Design the push-to-release latch of a hand-turned wrist. Origin on the wrist axis; the user presses at the front, −y, toward +y.

- Turning hub: a disc 30 mm across and 6 mm high, with notches 5 mm wide at its rim, 3.2 mm deep, each flank closing inward by 8°. One notch faces +y in every position.
- Fixed ring around it: bore 52 mm, free height 6.3 mm. Its front window is 16.2 × 6.2 mm, its outer surface is at 28.5 mm radius, with a finger hollow around the window down to y = −26.6, and a stop wall stands at y = −24.2. Side guides stand 37.4 mm apart from y = −7 to 7, and 33.3 mm apart from y = 12.2 to 19.
- Return spring: 4.4 mm outside, 0.45 mm wire, far end at y = 26.5, 8 mm long when fitted. It pushes with 2.9 N toward −y.

The latch must hold 1.3 N m about the axis and release within 2 mm of travel. Dry rooms, 100 a year.

The spring pushes toward the user, so the tooth has to sit on the far side of the hub. That makes the latch a ring-shaped yoke around the disc, with a push face in front and the tooth behind. One press lifts the tooth outward.

The tooth reaches 1.3 mm into the notch and has the same 8° flanks, so it seats without play. 1.3 N m at about 14.3 mm radius is 91 N sideways. With nylon on metal at a friction near 0.2, flanks below about 11° do not push the tooth out. The load goes straight into the rear guides, where the yoke is 33 mm wide.

The opening is lengthened so that its front edge meets the disc after 1.7 mm: enough to clear the tooth, and a firm end to the press. The shoulders stop 0.6 mm short of the front wall, so a tooth of exactly the notch's width seats first. Sintering does not hold that width: an error of 0.2 mm shifts the seat by 0.2 / (2 tan 8°) = 0.7 mm. If such a tooth came out too thin, the shoulders would touch first and leave play; if too thick, only 0.6 mm of it would enter the notch. So the tooth is drawn 0.2 mm wider than the notch, which leaves 0 to 0.4 mm to take off. Each one is filed to its notch, evenly on both flanks and at their slope, until the shoulders stand 0.3 to 0.9 mm off the wall. The tooth then reaches 1.3 ± 0.3 mm into the notch, and the press ends 0.4 mm after it is clear, at 2 mm at most. A 2.9 mm peg centres the spring.

Sintered PA12 makes the yoke, tooth and peg in one piece, 5.6 mm thick, without a tool.

The model, in CadQuery:

```python
"""Latch."""

import math
import cadquery as cq

INDEX_R = 15
NOTCH_W = 5
NOTCH_TAPER = 8
TOOTH_DEEP = 1.3
TOOTH_STOCK = 0.2  # on the tooth's width; filed off until the shoulders stand 0.3 to 0.9 off the front wall
LATCH_W, LATCH_T, LATCH_FACE, LATCH_STOP, LATCH_TRAVEL, YOKE_R = 15.6, 5.6, -28.4, -24.2, 1.7, 18.4
YOKE_HALF = 16.5
YOKE_SHOULDER = 15
YOKE_BACK = 20
LATCH_SPARE = 0.6
SPRING_D = 4.4
SPRING_WIRE = 0.45
SPRING_Y = 18.5
GAP = 0.3


def wedge_corners(deep, beyond=3, stock=0.0):
    """A notch of the wrist, or the tooth that the spring seats in it, on +y; stock is left on the tooth's width for filing."""
    half = [((NOTCH_W + stock) / 2 + out * math.tan(math.radians(NOTCH_TAPER)), INDEX_R + out) for out in (-deep, beyond)]
    return [*half, *[(-x, y) for x, y in half[::-1]]]


shoulder = LATCH_STOP + LATCH_SPARE
nose = (
    cq.Workplane("XY")
    .polyline([
        (-9, -17), (-9, shoulder), (-LATCH_W / 2, shoulder), (-LATCH_W / 2, LATCH_FACE),
        (LATCH_W / 2, LATCH_FACE), (LATCH_W / 2, shoulder), (9, shoulder), (9, -17),
    ])
    .close()
    .extrude(LATCH_T)
    .edges("|Z and <Y")
    .fillet(0.8)
)
back = (
    cq.Workplane("XY")
    .polyline([
        (-YOKE_HALF, 0), (YOKE_HALF, 0), (YOKE_HALF, YOKE_SHOULDER),
        (7, YOKE_BACK), (-7, YOKE_BACK), (-YOKE_HALF, YOKE_SHOULDER),
    ])
    .close()
    .extrude(LATCH_T)
    .edges("|Z")
    .filter(lambda e: abs(e.Center().y - YOKE_SHOULDER) < 0.01)
    .fillet(1)
)
opening = (
    cq.Workplane("XY")
    .center(0, -LATCH_TRAVEL / 2 + GAP)
    .slot2D(LATCH_TRAVEL + 2 * (INDEX_R + GAP), 2 * (INDEX_R + GAP), 90)
    .extrude(LATCH_T)
)
tooth = (
    cq.Workplane("XY")
    .polyline(wedge_corners(TOOTH_DEEP, stock=TOOTH_STOCK))
    .close()
    .extrude(LATCH_T)
    .edges("|Z and <Y")
    .fillet(0.2)
)
# Side profile, rounded at the front
side = (
    cq.Workplane("XY", origin=(0, LATCH_FACE, 0))
    .box(50, 30 - LATCH_FACE, LATCH_T, centered=(True, False, False))
    .edges("|X and <Y")
    .fillet(0.7)
)

# Seat and peg of the spring
seat = cq.Workplane("XY", origin=(0, SPRING_Y, 0)).box(
    SPRING_D + 2 * GAP, YOKE_BACK - SPRING_Y, LATCH_T, centered=(True, False, False)
)
peg = (
    cq.Workplane("XZ", origin=(0, SPRING_Y, LATCH_T / 2))
    .circle((SPRING_D - 2 * SPRING_WIRE - 2 * GAP) / 2)
    .extrude(-(YOKE_BACK - SPRING_Y))
)

latch = (
    cq.Workplane("XY")
    .center(0, -LATCH_TRAVEL / 2)
    .slot2D(LATCH_TRAVEL + 2 * YOKE_R, 2 * YOKE_R, 90)
    .extrude(LATCH_T)
    .union(nose)
    .union(back)
    .cut(opening)
    .union(tooth)
    .intersect(side)
    .cut(seat)
    .union(peg)
)

result = latch
```
